Above a robot's gripper, a round tray holds a spare turn of air hose and cable, which is drawn out and slides back as the wrist moves. Design the tray's upright wall.

- The tray's floor is an aluminium disc, 496 mm across and 3 mm thick. The wall goes round its edge, flush with its underside.
- The wall must stand at least 50 mm above the floor's upper side to keep the turn in, and end less than 93 mm above its underside, where the robot's tool face is.
- Hose and cable rub over the upper edge. A bought soft trim for 2 mm sheet is glued over it; it reaches 7 mm down each side and adds 1.5 mm on top.
- Every gram is carried by the wrist: 0.8 kg at most.
- 300 a year.

Weight decides the metal. A ring of this size in 2 mm steel would weigh about 1.6 kg; in aluminium it is 0.55 kg. The alloy is 5052-H32, which rolls without cracking and welds well, both to itself and to the floor.

A strip is laser-cut, rolled to an inner radius of 248 mm so that the floor fits inside, and welded at its one seam. The ring is left open by 0.4°, about 1.7 mm, for that weld. Spinning a tray in one piece would need a former.

The wall is 66 mm high, so 63 mm stand above the floor, and the top stays well below the tool face. Its cut edges are broken by 0.3 mm and the piece is brushed. For constant rubbing that alone is too little: bare, the edge would chafe hose and cable, so the soft trim must be on before they are laid in. With it the wall is 67.5 mm high, still 25.5 mm below the tool face.

The part in CadQuery (millimetres):

```python
"""Tray rim."""

import cadquery as cq

EDGE_BREAK = 0.3  # on cut edges of large sheet pieces that a hand meets

TRAY_RADIUS = 248
TRAY_HEIGHT = 66
t = 2
start, end = -99.8, 259.8

# Rolled sheet about z from angle start to end
result = (
    cq.Workplane("XZ")
    .moveTo(TRAY_RADIUS, 0)
    .rect(t, TRAY_HEIGHT, centered=False)
    .revolve(end - start, (0, 0, 0), (0, 1, 0))
    .rotate((0, 0, 0), (0, 0, 1), start)
    # The edges along which the sheet's two sides meet its cut faces
    .edges("%CIRCLE or |Z")
    .chamfer(EDGE_BREAK)
)
```
